- Sets the air spinning round the electrode of a plasma torch, and holds that electrode on the axis.
- Datum: the top face of a ceramic tube, 20 mm outside and 16 mm inside, on which the ring rests.
- Above: an insulating sleeve with a 15 mm bore presses down at +2 mm. Its skirt, 20.2 mm inside, surrounds the joint.
- Electrode: an M5 stem comes up from an 8 mm collar whose upper face must lie at -6 mm. A hexagonal terminal, 8 mm across flats, locks the stem from +2 mm upward.
- Air: about 50 L/min, all of it through this part. An orifice of 1.5 mm upstream must go on setting the flow.
- The part is live at high voltage.
- 60 a year.

All the air passes through six 1.5 mm holes, 10.6 mm² together. That is six times the area of the orifice upstream, so the orifice still meters the flow. Each hole leans 20° sideways, which gives the air its spin.

The holes lie on a radius of 5.6 mm. Their inner edges stay at least 4.85 mm from the axis, just outside the terminal's corners at 4.62 mm and well outside the 4 mm radius of the collar, so nothing covers them. Outside they leave about 1.4 mm of wall.

A spigot 15.8 mm in diameter and 6 mm long centres the ring in the ceramic. A flange 19.5 mm wide and 2 mm thick rests on top and is trapped by the sleeve. The M5 thread runs through all 8 mm, and the electrode's collar tightens against the lower face.

Brass C360 turns and taps cleanly and conducts. The leaning holes would make a drill wander, so they are drilled through the bushes of a jig.

The part in CadQuery (millimetres):

```python
"""Swirl ring."""

import cadquery as cq

CERAMIC_D = 20
CERAMIC_BORE = 16
SWIRL_L, SWIRL_FLANGE, SWIRL_HOLE, SWIRL_R, SWIRL_LEAN, SWIRL_HOLES = 6, 2, 1.5, 5.6, 20, 6
ELECTRODE_STEM = (5, 16)

ring = (
    cq.Workplane("XY")
    .workplane(offset=-SWIRL_L)
    .circle((CERAMIC_BORE - 0.2) / 2)
    .extrude(SWIRL_L)
    .union(cq.Workplane("XY").circle((CERAMIC_D - 0.5) / 2).extrude(SWIRL_FLANGE))
    .cut(
        cq.Workplane("XY")
        .workplane(offset=-SWIRL_L)
        .circle(ELECTRODE_STEM[0] / 2)
        .extrude(SWIRL_L + SWIRL_FLANGE)
    )
)

swirl_hole = (
    cq.Workplane("XY")
    .circle(SWIRL_HOLE / 2)
    .extrude(SWIRL_L, both=True)
    .rotate((0, 0, 0), (1, 0, 0), SWIRL_LEAN)
    .translate((SWIRL_R, 0, (SWIRL_FLANGE - SWIRL_L) / 2))
)
for k in range(SWIRL_HOLES):
    ring = ring.cut(swirl_hole.rotate((0, 0, 0), (0, 0, 1), 360 * k / SWIRL_HOLES))

result = ring
```
